Below each rear motor of a spraying drone a bracket must hang a spinning-disc atomizer clear of the arm. From the arm tube's axis, two clamp lugs with outer faces 16 mm apart end 35 mm down and offer a 5.2 mm cross hole at 29 mm, below a round clamp body of 47 mm diameter about that axis; the atomizer's upright axis lies 46 mm to one side, its 50.2 mm round head reaches up from 180 to 170 mm down, its bare motor goes on to 148 mm, and two M3 screws enter the head along the arm's direction at 175 mm. The head weighs under half a kilogram and spins at up to 14,000 rpm, its motor must be shielded from falling liquid, and fertiliser and pesticide wet everything. Volume: 800 a year.

Constant wetting and a shape that joins an arm to a cup suit a moulding in glass-filled nylon. It gives bracket and motor hood in one piece.

The upper end is a fork that straddles the lugs, held by one M5 bolt. The lugs' ends bear on the fork's floor. Draft lets this floor fall by 0.1 mm from its middle to each edge of the stem's 20 mm width, so the stem, pushed home as the bolt is tightened, can tilt round that bolt by 0.6° each way at most.

From there the arm slants out to a cup of 56 mm diameter. The cup is closed on top and open below, so liquid runs off it and the motor stays under a roof. A bore 50.8 mm wide at the mouth would give the head 0.3 mm a side there, but draft would narrow it to 50.35 mm at the head's top and leave only 0.07 mm. A moulding can scatter by more than that, and the head would jam. So the bore is 51.2 mm wide at the mouth, and the head's top has 0.27 mm a side.

The arm is 20 mm wide, but pockets from both sides leave a 3 mm web inside a rim. That keeps it stiff against shaking and lets it cool evenly. Rounded pocket corners avoid cracks. Pockets that ran on into the cup would end there in sharp corners, just where the arm carries the shaking head, so they stop a little short of it. The corner between the arm and the cup is rounded to 1.5 mm as well. This leaves up to 6 mm of nylon over the cup's room, which may sink a little as it cools. The bolt and screw holes are drilled afterwards.

The model, in FreeCAD:

```python
"""Stem."""

import math
import FreeCAD as App
import Part
from FreeCAD import Vector

LUG_T = 8
SPRAY_Y, CUP_R, CUP_Z, STEM_T = 46, 28, (-180, -142), 20
DRAFT = 1


def sin(angle):
    return math.sin(math.radians(angle))


def tan(angle):
    return math.tan(math.radians(angle))


def across(half):
    """An outline that is symmetric about its second axis, from one half."""
    return [*half, *[(-p[0], *p[1:]) for p in reversed(half)]]


def inset(points, by):
    """The outline moved inward; a corner's radius follows it."""
    turn = math.copysign(1, sum(p[0] * q[1] - q[0] * p[1] for p, q in zip(points, points[1:] + points[:1])))
    moved = []
    for before, p, after in zip(points[-1:] + points[:-1], points, points[1:] + points[:1]):
        a = Vector(p[0] - before[0], p[1] - before[1], 0).normalize()
        b = Vector(after[0] - p[0], after[1] - p[1], 0).normalize()
        shift = Vector(-a.y - b.y, a.x + b.x, 0) * (turn * by / (1 + a.dot(b)))
        radius = [max(p[2] - by * turn * math.copysign(1, a.cross(b).z), 0.5)] if len(p) > 2 else []
        moved.append((p[0] + shift.x, p[1] + shift.y, *radius))
    return moved


def outline(points):
    """A wire through corners (x, y) or (x, y, radius)."""
    corners = []
    for before, p, after in zip(points[-1:] + points[:-1], points, points[1:] + points[:1]):
        here = Vector(p[0], p[1], 0)
        if len(p) > 2:
            a = (Vector(before[0], before[1], 0) - here).normalize()
            b = (Vector(after[0], after[1], 0) - here).normalize()
            half = math.degrees(a.getAngle(b)) / 2
            corners.append([here + a * (p[2] / tan(half)), here + (a + b).normalize() * (p[2] / sin(half) - p[2]), here + b * (p[2] / tan(half))])
        else:
            corners.append([here])
    edges = []
    for corner, following in zip(corners, corners[1:] + corners[:1]):
        if len(corner) == 3:
            edges.append(Part.Arc(*corner).toShape())
        if (corner[-1] - following[0]).Length > 1e-6:
            edges.append(Part.LineSegment(corner[-1], following[0]).toShape())
    return Part.Wire(edges)


END = App.Rotation(Vector(1, 1, 1), 120)  # sketch in (y, z), extrude along +x
SIDE = App.Rotation(Vector(1, 0, 0), 90)  # sketch in (x, z)


def taper(points, start, end, draft=DRAFT):
    """Extrudes an outline in (y, z) from x = start to x = end, with draft: the outline holds at start and draws in toward end."""
    foot = outline(points)
    foot.Placement = App.Placement(Vector(start, 0, 0), END)
    head = outline(inset(points, abs(end - start) * tan(draft)))
    head.Placement = App.Placement(Vector(end, 0, 0), END)
    return Part.makeLoft([foot, head], True, True)


def turned(profile, at=(0, 0)):
    """Revolves a profile (radius, z) about an upright axis."""
    base = Vector(at[0], at[1], 0)
    face = Part.Face(outline(profile))
    face.Placement = App.Placement(base, SIDE)
    return face.revolve(base, Vector(0, 0, 1), 360)


MOUNT_LOW = -35
STEM_BOLT_Z = -29
CUP_IN, CUP_SCREW_Z = CUP_R - 2.4, CUP_Z[0] + 5  # the bore's radius at its mouth: draft narrows it toward the head's top
STEM_FORK, STEM_WEB = 12.5, 3
STEM_OUTLINE = [*across([(-STEM_FORK, -44), (-STEM_FORK, -22.5), (-LUG_T - 0.1, -22.5), (-LUG_T - 0.1, MOUNT_LOW, 1)]), (16, -70), (33, -143), (22, -152), (21, -176), (12, -172), (-9, -72)]
STEM_POCKET = [(-9.5, -38.5), (9.5, -38.5), (13, -70), (28.7, -138), (18.7, -142), (18, -170), (14.5, -169), (-6, -71.5), (-9.5, -44)]  # stops short of the cup
POCKET_SQUARE = [(13, -70), (18.7, -142), (-6, -71.5)]  # corners that turn the other way or hardly turn: not rounded


def eased(room, radius, mouth):
    """The room in a moulding, with its corners rounded; the edges of its open side, at x = mouth, stay square."""
    edges = []
    for edge in room.Edges:
        rim = [v.Point for v in edge.Vertexes if abs(v.X - mouth) < 1e-3]
        if not rim:
            edges.append(edge)
        elif len(rim) == 1 and all(math.hypot(rim[0].y - y, rim[0].z - z) > 0.01 for y, z in POCKET_SQUARE):
            edges.append(edge)
    return room.makeFillet(radius, edges)


def cup_room():
    return turned([(0, CUP_Z[1] - 0.6), (CUP_IN - 0.8, CUP_Z[1] - 2.5, 2), (CUP_IN, CUP_Z[0]), (0, CUP_Z[0])], at=(0, SPRAY_Y))


def cup_joint(part):
    """The inside corners at which the arm runs into the cup."""
    middles = [(edge, edge.valueAt((edge.FirstParameter + edge.LastParameter) / 2)) for edge in part.Edges if not edge.Degenerated]
    return [
        edge
        for edge, p in middles
        if CUP_Z[0] + 1 < p.z < CUP_Z[1] + 2 and math.hypot(p.x, p.y - SPRAY_Y) < CUP_R and abs(p.x) < STEM_T / 2 + 0.01
    ]


def stem_moulding():
    halves = [taper(STEM_OUTLINE, 0, way * STEM_T / 2, 0.6) for way in (-1, 1)]
    cup = turned([(0, CUP_Z[1] + 2), (CUP_R - 1, CUP_Z[1], 4), (CUP_R, CUP_Z[0]), (0, CUP_Z[0])], at=(0, SPRAY_Y))
    stem = halves[0].fuse(halves[1]).fuse(cup)
    stem = stem.makeFillet(STEM_WEB / 2, cup_joint(stem))
    for way in (-1, 1):
        pocket = taper(STEM_POCKET, way * STEM_T / 2, way * STEM_WEB / 2)
        stem = stem.cut(eased(pocket, STEM_WEB / 2, way * STEM_T / 2))
    return stem.cut(cup_room())


stem = stem_moulding()
stem = stem.cut(Part.makeCylinder(5.2 / 2, 30, Vector(0, -15, STEM_BOLT_Z), Vector(0, 1, 0)))
stem = stem.cut(Part.makeCylinder(3.4 / 2, 80, Vector(-40, SPRAY_Y, CUP_SCREW_Z), Vector(1, 0, 0)))

result = stem
Part.show(result)
```
